One shaft drives a solar array's gear wheel and must hold it in a storm with the power off. Positions are along the shaft from the wheel's centre line, plus toward the motor.

- Wheel: 61 right-hand helical teeth of 5 degrees, module 5, pressure angle 20 degrees, tip radius 153.8 mm, axis 178 mm away.
- Needle bearings: 65 mm bore, 35 mm wide, centred at ±87. They are pressed in first, and the shaft goes through them endwise.
- Thrust bearings: 40 mm bore, 22 mm thick, inner faces at ±106.
- Motor: 20 mm shaft reaching in to 118.5, with a 6 × 6 × 32 mm key centred at 137.5; 100 N m.
- Shaft seal: 35 mm, lip at 149.5. The motor's adapter begins at 157.5.
- Storm load: 253 kN along the shaft, 92 kN away from the wheel.
- Greased; friction at rest 0.10 or more.
- 5,000 a year.

To hold by friction the thread has a single start. Its lead angle is 5.8 degrees in the throat, which locks from a friction of 0.095. That is a thin margin, to be tested.

The thread makes seven turns and curves with the wheel, so about six teeth share the storm. Its flanks are relieved toward the ends. The root is 46 mm across and sees about 390 MPa before the notch, which calls for quenched and tempered 42CrMo4.

The crest is 63 mm across at most and the journals are 64.97, so everything passes through the 65 mm needles. Shoulders at ±106 bear on the thrust bearings.

The shaft is turned from bar, the thread milled, then induction hardened. Journals and shoulders are ground and the flanks lapped. The motor's bore is blind, and an undercut at its end gives the keyway tool its run-out.

The part in CadQuery (millimetres):

```python
"""Worm. The wheel lies on +x; two or three teeth drive, and six share a storm's load"""

import math
import cadquery as cq

EDGE = 1
CENTRES = 178
MODULE = 5
TEETH = 61
PRESSURE = 20
HELIX = math.radians(5)
SHIFT, ADDENDUM, TIP_PLAY, CREST_PLAY, ROOT_ROUND = 0.1, 0.7, 1.25, 0.75, 2
CROWN, END_RELIEF = 0.03, 0.07  # the worm's flanks fall away toward crest and root, and toward both ends
PITCH = math.pi * MODULE / math.cos(HELIX)
PITCH_R = TEETH * PITCH / math.tau
TIP_R, ROOT_R = PITCH_R + ADDENDUM, PITCH_R - (1.25 - SHIFT) * MODULE
TOOTH_W = PITCH / 2 + 2 * SHIFT * MODULE * math.tan(math.radians(PRESSURE))
CREST_ARC = ROOT_R + CREST_PLAY  # the worm's crest, about the wheel's axis
FACE_X = 135.5
NEEDLE_BORE = 65
THRUST_BORE = 40
THRUST_T = 22
JOURNAL_D = NEEDLE_BORE - 0.03  # ISO 286 f6: the needles keep their play when the pressed ring closes
CAP_SPIGOT_L = 7
SHIM_T = 0.5
SHIM_X = FACE_X - CAP_SPIGOT_L - SHIM_T
SHOULDER_X = SHIM_X - THRUST_T
WORM_TURNS, CREST_R, JOURNAL_X = 7, 31.5, 62
STUB_D, STUB_X, NOSE_D, NOSE_X = THRUST_BORE - 0.02, 124, 35, 156
INPUT_D = 20
KEYWAY_W = 6.05
KEYWAY_R = 12.8
KEYWAY_L = 36
UNDERCUT_R, UNDERCUT_W = 13.2, 4.15  # the keyway's run-out
INPUT_DEPTH = KEYWAY_L + UNDERCUT_W


def half_tooth(r):
    """Half the angle that a tooth of the wheel takes at this radius, without backlash."""
    pressure = math.atan(math.tan(math.radians(PRESSURE)) / math.cos(HELIX))
    roll = math.acos(PITCH_R * math.cos(pressure) / r)
    return TOOTH_W / 2 / PITCH_R + math.tan(pressure) - pressure - math.tan(roll) + roll


def on_circle(r, angle):
    return r * math.cos(angle), r * math.sin(angle)


FLANK_RADII = [ROOT_R + (TIP_R + TIP_PLAY - ROOT_R) * k / 6 for k in range(7)]
WAIST_X = math.sqrt(CREST_ARC**2 - (CENTRES - CREST_R) ** 2)
JOURNAL = [(CREST_R, JOURNAL_X), (JOURNAL_D / 2, JOURNAL_X + 4), (JOURNAL_D / 2, SHOULDER_X - 2), ((JOURNAL_D - EDGE) / 2, SHOULDER_X)]
STUB = [(STUB_D / 2, SHOULDER_X), (STUB_D / 2, STUB_X - EDGE), ((STUB_D - EDGE) / 2, STUB_X)]
NOSE = [(NOSE_D / 2, STUB_X), (NOSE_D / 2, NOSE_X - 4), (NOSE_D / 2 - 1.5, NOSE_X)]


def mirrored(points):
    return [(r, -z) for r, z in points]


def worm_flank(r, turn, side):
    """The point of the groove at radius r from the wheel's axis: as far out as the helical tooth comes while the worm turns past it, and then relieved."""
    angle = turn / TEETH + side * half_tooth(r)
    out, along = min(CENTRES - r * math.cos(angle), CREST_R), r * math.sin(angle)

    def reach(swing):
        across = r * math.cos(angle) + out * (1 - math.cos(swing))
        middle = (turn + swing) / TEETH - out * math.sin(swing) * math.tan(HELIX) / PITCH_R
        return half_tooth(math.hypot(across, along)) - side * (math.atan2(along, across) - middle)

    relief = CROWN * ((2 * r - TIP_R - CREST_ARC) / (TIP_R - CREST_ARC)) ** 2 + END_RELIEF * (turn / math.pi / WORM_TURNS) ** 2
    return on_circle(r, angle + side * (max(reach(math.radians(swing)) for swing in range(-30, 31)) + relief / r))


def worm_groove(turn):
    """The groove's section through the worm's axis, about the wheel's axis."""
    left, right = [[worm_flank(r, turn, side) for r in FLANK_RADII[::3]] for side in (1, -1)]
    root = on_circle(FLANK_RADII[-1], math.atan2(left[-1][1] + right[-1][1], left[-1][0] + right[-1][0]))
    outline = (
        cq.Workplane("XY")
        .moveTo(*left[0])
        .threePointArc(left[1], left[2])
        .threePointArc(root, right[2])
        .threePointArc(right[1], right[0])
        .close()
    )
    groove = cq.Face.makeFromWires(outline.val())
    corners = sorted(groove.Vertices(), key=lambda v: (v.Center() - cq.Vector(*root)).Length)[:2]
    return groove.fillet2D(ROOT_ROUND, corners).outerWire()


wheel = cq.Location(cq.Plane(origin=(CENTRES, 0, 0), xDir=(-1, 0, 0), normal=(0, 1, 0)))
turns = [
    [
        worm_groove(math.radians(angle)).moved(cq.Location((0, 0, 0), (0, 0, 1), angle) * wheel)
        for angle in range(start, start + 361, 15)
    ]
    for start in range(-180 * WORM_TURNS, 180 * WORM_TURNS, 360)
]
end = JOURNAL + STUB
worm = (
    cq.Workplane("YZ")
    .polyline([(CREST_R, WAIST_X), *end, *NOSE, (0, NOSE_X), (0, -STUB_X), *mirrored(end[::-1]), (CREST_R, -WAIST_X)])
    .threePointArc((CENTRES - CREST_ARC, 0), (CREST_R, WAIST_X))
    .close()
    .revolve(360, (0, 0, 0), (0, 1, 0))
)
for sections in turns:
    worm = worm.cut(cq.Workplane(obj=cq.Solid.makeLoft(sections)))

worm = worm.faces(">Z").workplane().cskHole(INPUT_D, INPUT_D + 2 * EDGE, 60, INPUT_DEPTH)
keyway = cq.Workplane("XY", origin=(0, 0, NOSE_X - KEYWAY_L)).box(KEYWAY_R, KEYWAY_W, KEYWAY_L, centered=(False, True, False))
undercut = cq.Workplane("XY", origin=(0, 0, NOSE_X - INPUT_DEPTH)).circle(UNDERCUT_R).extrude(UNDERCUT_W)

result = worm.cut(keyway).cut(undercut)
```
